The detector board in our RF match box faces live conductors and a coil carrying up to 22 A at 13.56 MHz. It needs an earthed cover against their fields.

The origin is the live rod that passes through the board, seen from inside the box. The board covers x -24.5 to 47.5 and y -21.25 to 11.75. Three earthed brass pillars, 8 mm tall and tapped M3, stand on it at (16,7.75), (28.5,-17.25) and (-18.5,-17.25). The rod is 6 mm thick and wears an 8.4 mm insulating sleeve where it passes the cover.

At (-17.4,-5.5) the tip of a live screw points at the board and ends 3.9 mm beyond the pillars' tops. It can reach 632 V peak. A cable socket stands on the board beyond x 38 and must stay open.

Fans move room air past it. We make 300 boxes a year with one cover each.

A flat sheet on the three pillars is enough, since the fields come from the side it faces. I laser cut it from 5052-H32 and tumble it to take off the burrs. It stays unpainted, so it earths through the pillars.

The sheet is 1 mm thick. RF current at 13.56 MHz flows only about 0.03 mm deep in this aluminium, so more metal would not screen better. It would also use up the air in front of the live screw, where 3.9 - 1 = 2.9 mm remain.

The outline follows the board on three sides and stops at x 38, short of the cable socket, which makes it 62.5 x 33 mm. The rod passes through a 14 mm hole. That leaves 4 mm from the earthed edge to the live metal and 2.8 mm to the sleeve. The pillar holes are 3.4 mm.

The model, in CadQuery:

```python
"""Sensor shield. It ends short of the monitor lead's socket."""

import cadquery as cq

CLEAR = {2: 2.4, 3: 3.4, 4: 4.5, 5: 5.3}
BOARD = (72, 33)
BOARD_MID = (11.5, -4.75)
BOARD_HOLES = [(16, 7.75), (28.5, -17.25), (-18.5, -17.25)]
SHIELD_T = 1
SHIELD_END = 38
ROD_D = 6

board_left = BOARD_MID[0] - BOARD[0] / 2

result = (
    cq.Workplane("XY")
    .center((board_left + SHIELD_END) / 2, BOARD_MID[1])
    .rect(SHIELD_END - board_left, BOARD[1])
    .extrude(SHIELD_T)
    .cut(cq.Workplane("XY").circle((ROD_D + 8) / 2).extrude(SHIELD_T))
    .cut(
        cq.Workplane("XY")
        .pushPoints(BOARD_HOLES)
        .circle(CLEAR[3] / 2)
        .extrude(SHIELD_T)
    )
)
```
